A fibre lead plugs into a sealed box through this bulkhead body, which takes a 200 N pull and keeps out 0.1 bar of water; 140,000 are needed a year. Along the port's axis from the wall's outer face, the 3 mm wall has a 24.3 mm hole with two flats 11.15 mm from the axis, 45° either side of straight down, an M24 x 1.5 nut 5 mm high behind it, and an O-ring 25 x 1.5 against its outside; a tether ring of 31.2 mm bore and 2.4 mm thickness must turn next to the wall, and the next port is 37.5 mm away. The lead needs an M26 x 1 male thread 4.5 mm long and a 21 mm mouth with a key 3 x 1.5 mm at one side, while a bought adapter, 12.8 x 9.3 mm and 29 mm long with a 15 x 9.3 x 3 mm flange at its middle, stands with its long side upright, held from behind by a retainer, a cup 13.2 mm long that lines the shank and widens from 19.2 mm at its floor to 19.7 mm, with two 2 mm tapping screws through the floor 6.75 mm either side of the axis; plug levers reach 18 mm from the adapter's middle and must stand out at both ends.

One body has to carry two fine threads, a seal face and a rectangular pocket. Zinc die casting forms the pocket, key and O-ring groove; the threads, the shoulder and the mouth's end face are turned, then the shell is plated with nickel and chrome.

The 31 mm shoulder lands on the wall. Its groove, 1.15 mm deep, squeezes the O-ring by 23%. The shoulder is 2.5 mm high, so the 2.4 mm tether ring turns under the 33 mm flange. Two flats 11 mm from the axis fit the hole one way up. They run out in the groove, 0.1 mm behind the shoulder's face, so they never touch the wall first.

The web's pocket is 2.95 mm deep for a 3 mm flange, which leaves the flange proud to be clamped. The adapter's middle lies 5 mm inside the wall face, so levers stand 1 mm out of the mouth and 3 mm out of the shank. A relief behind the M26 thread lets the tool run out. The thinnest ring that carries the whole pull lies just behind the shoulder, where the flats cut in: 200 N over about 107 mm² is 1.9 MPa.

The model, in OpenSCAD:

```openscad
// Port shell. z = 0 is the wall's outer face; z runs outward along the port's axis and y points up.

$fn = 96;

DRAFT = 1;
PIN_DRAFT = 0.6;
PLAY = 0.2;
SHANK_D = 24;
SHANK_L = 20;
SHANK_LEAD = 0.8;
FLAT_R = 11;
FLAT_ANGLES = [225, 315];
FLAT_SINK = 0.1;  // their cast ends lie this far behind the turned shoulder, so that they never land on the wall first
// this shoulder lands on the wall, and the cap's ring lies round it
STOP_D = 31;
STOP_H = 2.5;
// its groove in the shoulder: squeezed 23%, filled 80%
GLAND_D = 25.4;
GLAND_W = 2;
GLAND_DEPTH = 1.15;
GLAND_DRAFT = 3;
FLANGE_D = 33;
FLANGE_TOP = 5;
COLLAR_D = 30;
COLLAR_TOP = 6;
NOSE_D = 26;
NOSE_TOP = 12;
NOSE_BORE = 21;
// stands opposite the latches, and keeps the barrel from turning
KEY_W = 3;
KEY_H = 1.5;
KEY_TOP = 9.5;
RELIEF_D = 24.4;
RELIEF_W = 1.5;
BORE_D = 20;
BREAK = 0.5;
SHELL_WEB = 2;
WEB_R = 0.4;
NIP = 0.05;  // the adapter's flange stands NIP proud of its pocket in the web
// the body, and the short flange at its middle
BODY_W = 12.8;
BODY_H = 9.3;
LUG_W = 15;
LUG_T = 3;
OPTICAL_Z = -5;  // a plain LC lever, 18 long, then stands 1 out of the nose and 3 out of the shank
TAPPER_X = 6.75;
TAPPER_PILOT = 1.6;
SLOPE = tan(DRAFT);
PIN_SLOPE = tan(PIN_DRAFT);
SEAT_Z = OPTICAL_Z + LUG_T / 2;
RETAINER_Z = OPTICAL_Z - LUG_T / 2;
WEB_BACK = RETAINER_Z + NIP;
WEB_TOP = SEAT_Z + SHELL_WEB;
RELIEF_TOP = COLLAR_TOP + RELIEF_W;
TAPPERS = [[-TAPPER_X, 0], [TAPPER_X, 0]];
EPS = 0.01;  // cutters overlap the faces that they open by this much

function nose_bore(z) = [NOSE_BORE / 2 - (NOSE_TOP - z) * SLOPE, z];
function tail_bore(z) = [BORE_D / 2 - (z + SHANK_L) * SLOPE, z];

// A rounded block, width by height at z = top, that widens with the draft down to z = bottom.
// It runs on above its top by over.
module drafted_rect(width, height, top, bottom, over = 0) {
    hull()
        for (x = [-1, 1], y = [-1, 1])
            translate([x * (width / 2 - BREAK), y * (height / 2 - BREAK), bottom])
                cylinder(h = top + over - bottom,
                         r1 = BREAK + (top - bottom) * SLOPE,
                         r2 = BREAK - over * SLOPE);
}

// The section of a bore from its mouth to the web, with a fillet at the web.
module bore_section(mouth, web) {
    offset(r = WEB_R)
        offset(delta = -WEB_R)
            polygon([mouth, web, [-web.x, web.y], [-mouth.x, mouth.y]]);
}

// A shell with this outside (radius, z), and with its bores, web, key, seal groove and flats as cast.
module shell_body(outline) {
    tail = outline[0].y;
    nose = outline[len(outline) - 1].y;

    gland_r = (GLAND_D + GLAND_W) / 2;
    lean = GLAND_DEPTH * tan(GLAND_DRAFT);
    mouth = GLAND_W / 2 + lean;
    floor = GLAND_W / 2 - lean;

    difference() {
        union() {
            rotate_extrude()
                difference() {
                    polygon(concat(outline, [[0, nose], [0, tail]]));
                    bore_section(nose_bore(nose + 1), nose_bore(WEB_TOP));
                    bore_section(tail_bore(tail - 1), tail_bore(WEB_BACK));
                    // gland
                    polygon([[gland_r - mouth, -GLAND_DEPTH], [gland_r + mouth, -GLAND_DEPTH],
                             [gland_r + floor, GLAND_DEPTH], [gland_r - floor, GLAND_DEPTH]]);
                }

            // key
            translate([NOSE_BORE / 2 - KEY_H + (KEY_H + BREAK) / 2, 0, 0])
                drafted_rect(KEY_H + BREAK, KEY_W, KEY_TOP, WEB_TOP - EPS);
        }

        // the adapter's pocket and window, and the pilot holes for the retainer's screws
        drafted_rect(BODY_H + PLAY + 2 * (WEB_TOP - SEAT_Z) * SLOPE, LUG_W + PLAY, SEAT_Z, WEB_BACK - EPS);
        drafted_rect(BODY_H + PLAY, BODY_W + PLAY, WEB_TOP, WEB_BACK - EPS, over = EPS);
        for (p = TAPPERS)
            translate([p.x, p.y, WEB_BACK - EPS])
                cylinder(h = WEB_TOP - WEB_BACK + 2 * EPS,
                         r1 = TAPPER_PILOT / 2 + (WEB_TOP - WEB_BACK + EPS) * PIN_SLOPE,
                         r2 = TAPPER_PILOT / 2 - EPS * PIN_SLOPE);

        // the flats run out in the seal groove, and leave the shoulder round it whole
        for (angle = FLAT_ANGLES)
            rotate([0, 0, angle])
                intersection() {
                    rotate([90, 0, 0])
                        linear_extrude(height = 2 * SHANK_D, center = true)
                            polygon([[FLAT_R, FLAT_SINK], [FLAT_R + (tail - EPS) * PIN_SLOPE, tail - EPS],
                                     [SHANK_D, tail - EPS], [SHANK_D, FLAT_SINK]]);
                    cylinder(h = 3 * SHANK_L, r = gland_r, center = true);
                }
    }
}

shank = SHANK_D / 2;
stop = STOP_D / 2;
flange = FLANGE_D / 2;
collar = COLLAR_D / 2;
nose = NOSE_D / 2;
relief = RELIEF_D / 2;

shell_body([[shank - SHANK_LEAD, -SHANK_L], [shank, SHANK_LEAD - SHANK_L], [shank, 0], [stop, 0], [stop, STOP_H],
            [flange, STOP_H], [flange, FLANGE_TOP - BREAK], [flange - BREAK, FLANGE_TOP],
            [collar, FLANGE_TOP], [collar, COLLAR_TOP - BREAK], [collar - BREAK, COLLAR_TOP],
            [relief, COLLAR_TOP], [relief, RELIEF_TOP], [nose, RELIEF_TOP], [nose, NOSE_TOP - BREAK], [nose - BREAK, NOSE_TOP]]);
```
